- A loader's carriage is a stiff bridge on two guides. It is first screwed tight to the main one; this part then fills the gap that is left over the second.
- Below: a riser with a flat top, 90 x 44 mm, and four M4 threads on 80 x 24 mm about its middle.
- Above: the flat underside of the bridge, whose M4 screws pass down through the gap into the riser.
- The gap is 0.5 mm by design, but tolerances let it fall anywhere from 0.3 to 0.8 mm.
- It carries its share of an 11 kg carriage, in compression.
- The fitter measures the gap and must close it without machining anything.
- 10 fitted a year, in a dry room.

The gap differs from machine to machine, so a single thickness can't be right. I keep one outline and cut it from five sheets: 0.3, 0.4, 0.5, 0.6 and 0.8 mm. The fitter takes the nearest, which leaves at most 0.1 mm, between the two thickest, and 0.05 mm elsewhere.

The outline is that of the riser, 90 x 44 mm with 2 mm corners, so the bridge is supported over the whole top and not only at the screws. Pressure is negligible: all of 11 kg, 108 N, on nearly 3900 mm² is 0.03 MPa. The four M4 screws press far harder, with some 2.5 kN each, but even that is only about 2.6 MPa, and 304 yields at about 200 MPa.

Stainless 304 needs no coating, which would add to the thickness. Laser cutting suits thin sheet and needs no tool; the edges are then brushed, because a burr would hold the faces apart. Four 4.5 mm holes let the M4 screws shift sideways with the riser.

CAD program (build123d, mm):

```python
"""Shim. Cut from 0.3, 0.4, 0.5, 0.6 or 0.8 sheet, to the gap that the bridge leaves over the riser once it is tight on the main guide"""

from build123d import *

DOWN = (0, 0, -1)
CUT = Mode.SUBTRACT
CLEAR = {2.5: 2.9, 3: 3.4, 4: 4.5, 5: 5.5}
SADDLE_L = 90
RISER_W = 44
SHIM_T = 0.5
BRIDGE_SCREW = 40


def grid(a, b, x=0, y=0):
    """The corners of a rectangle a x b about (x, y)."""
    return [(x + i * a / 2, y + j * b / 2) for i in (-1, 1) for j in (-1, 1)]


def on_z(z, points):
    return [(x, y, z) for x, y in points]


RISER_SCREWS = grid(2 * BRIDGE_SCREW, 24)


def extrusion(plane, outline, start, end, mode=Mode.ADD):
    """An outline of corners (u, v) or (u, v, radius), extruded along the plane's normal."""
    with BuildSketch(mode=Mode.PRIVATE) as sketch:
        corners = [p[:2] for p in outline]
        turning = sum(a[0] * b[1] - a[1] * b[0] for a, b in zip(corners, corners[1:] + corners[:1]))
        Polygon(*(corners if turning > 0 else corners[::-1]), align=None)
        for u, v, radius in (p for p in outline if len(p) == 3 and p[2]):
            fillet(sketch.vertices().sort_by_distance((u, v, 0))[0], radius)
    extrude(plane.offset(start) * sketch.sketch, end - start, dir=plane.z_dir, mode=mode)


def along_z(outline, z0, z1, mode=Mode.ADD):
    extrusion(Plane.XY, outline, z0, z1, mode)


def rectangle(u0, u1, v0, v1, r=0):
    return [(u0, v0, r), (u1, v0, r), (u1, v1, r), (u0, v1, r)]


def centred(a, b, r=0, u=0, v=0):
    return rectangle(u - a / 2, u + a / 2, v - b / 2, v + b / 2, r)


def pins(points, way, d, length, mode=Mode.ADD):
    with Locations(*(Plane(p, z_dir=way) for p in points)):
        Cylinder(d / 2, length, align=(Align.CENTER, Align.CENTER, Align.MIN), mode=mode)


def drill(points, way, d, depth):
    pins(points, way, d, depth, CUT)


def clearance(points, way, m, thickness):
    drill(points, way, CLEAR[m], thickness)


with BuildPart() as piece:
    along_z(centred(SADDLE_L, RISER_W, 2), 0, SHIM_T)
    clearance(on_z(SHIM_T, RISER_SCREWS), DOWN, 4, SHIM_T)

result = piece.part
```
